Background: a vertical lift screw hangs from a short shaft in the head of an outdoor water gate. This housing holds the shaft's bearings.

Requirements, from the shaft's axis and the upper face of the 3 mm tray it stands on:
- Take 2,800 N upward or downward, when the gate is wound by hand.
- House two thrust bearings 12 × 26 × 9, one for each direction, a radial bearing 12 × 32 × 10, and below them a shaft seal 22 × 35 × 7. A 3 mm spacer parts the upper thrust bearing from the radial one, and is ground to suit, so that the thrust bearings take the load.
- Fit the tray's 56.4 mm hole and its four M6 screws from below at (±27, ±27).
- Carry a bellows cuff, bore 56 and 18 high, starting 5 mm under the tray.
- Carry the motor's 3 mm plate on top, M5 at (±27, ±27), and set the gear centres to a few hundredths.
- Let air pass between bellows and head, by way of the plate's 5 mm hole at (0, −23).
- 200 a year.

Both thrusts can end on one wall. A 10 mm web stands between the thrust bearings, so one presses on it from above and the other from below. At 2,800 N its shear is 2,800 / (π × 27 × 10) = 3.3 MPa.

The block is milled from 6061 in two set-ups, 66 square and 36 high. Below it a nose of 56 diameter, 25 long, pilots in the tray and carries the bellows.

The thrust bearings lie in 27 mm bores with 0.5 mm of play all round, so only the radial bearing in its 32 mm seat centres the shaft. That seat is 0.3 deeper than the bearing, so the motor's plate does not clamp it. The seal's 35 mm seat opens at the bottom.

Threads are 13 deep from both faces, leaving 10 mm between them. Two 4 mm dowel holes, 52 apart, locate the motor's plate. A 5 mm air hole runs through, 23 mm off the axis, clear of all bores.

The model, in OpenSCAD:

```openscad
// Bearing block.

$fn = 96;
eps = 0.01;

LEAD_IN = 0.5;
COLLAR_D = 56;
BREATHER_D = 5;  // air passes between bellows and head
BREATHER_R = 23;
BLOCK_S = 66;
BLOCK_H = 36;
BLOCK_NOSE = 25;
BLOCK_PITCH = 54;
BLOCK_TAP = 13;
DOWELS = [[26, 0], [-26, 0]];
DOWEL_D = 4;
DOWEL_DEEP = 8;
RADIAL_D = 32;
RADIAL_H = 10;
RADIAL_FLOAT = 0.3;
THRUST_ROOM = 27;  // the 51101 thrust bearings float in it
THRUST_H = 9;  // height
LIP_OD = 35;
LIP_ROOM = 7.5;
SPACER_H = 3;
WEB_H = 10;
WEB_BORE = 14;
RADIAL_Z = BLOCK_H - RADIAL_FLOAT - RADIAL_H;
WEB_TOP = RADIAL_Z - SPACER_H - THRUST_H;

BLOCK_SCREWS = [for (x = [-1, 1], y = [-1, 1]) [x * BLOCK_PITCH / 2, y * BLOCK_PITCH / 2]];

low = -BLOCK_NOSE;
lead = LEAD_IN;

module body() {
    linear_extrude(BLOCK_H)
        offset(r = 4)
            square(BLOCK_S - 2 * 4, center = true);
    // pilots in the tray and carries the bellows
    rotate_extrude()
        polygon([
            [0, low],
            [COLLAR_D / 2 - lead, low],
            [COLLAR_D / 2, low + lead],
            [COLLAR_D / 2, 1],
            [0, 1]
        ]);
}

module bore() {
    rotate_extrude()
        polygon([
            [0, low - eps],
            [LIP_OD / 2 + lead, low - eps],
            [LIP_OD / 2 + lead, low],
            [LIP_OD / 2, low + lead],
            [LIP_OD / 2, low + LIP_ROOM],
            [THRUST_ROOM / 2, low + LIP_ROOM],
            [THRUST_ROOM / 2, WEB_TOP - WEB_H],
            [WEB_BORE / 2, WEB_TOP - WEB_H],
            [WEB_BORE / 2, WEB_TOP],
            [THRUST_ROOM / 2, WEB_TOP],
            [THRUST_ROOM / 2, RADIAL_Z],
            [RADIAL_D / 2, RADIAL_Z],
            [RADIAL_D / 2, BLOCK_H - lead],
            [RADIAL_D / 2 + lead, BLOCK_H],
            [RADIAL_D / 2 + lead, BLOCK_H + eps],
            [0, BLOCK_H + eps]
        ]);
}

// Blind holes from the top face.
module top_holes(d, depth, places) {
    for (p = places)
        translate([p[0], p[1], BLOCK_H - depth])
            cylinder(d = d, h = depth + eps);
}

difference() {
    body();
    bore();
    for (p = BLOCK_SCREWS)
        translate([p[0], p[1], -eps])
            cylinder(d = 6, h = BLOCK_TAP + eps);
    top_holes(5, BLOCK_TAP, BLOCK_SCREWS);
    top_holes(DOWEL_D, DOWEL_DEEP, DOWELS);
    translate([0, -BREATHER_R, low - eps])
        cylinder(d = BREATHER_D, h = BLOCK_NOSE + BLOCK_H + 2 * eps);
}
```
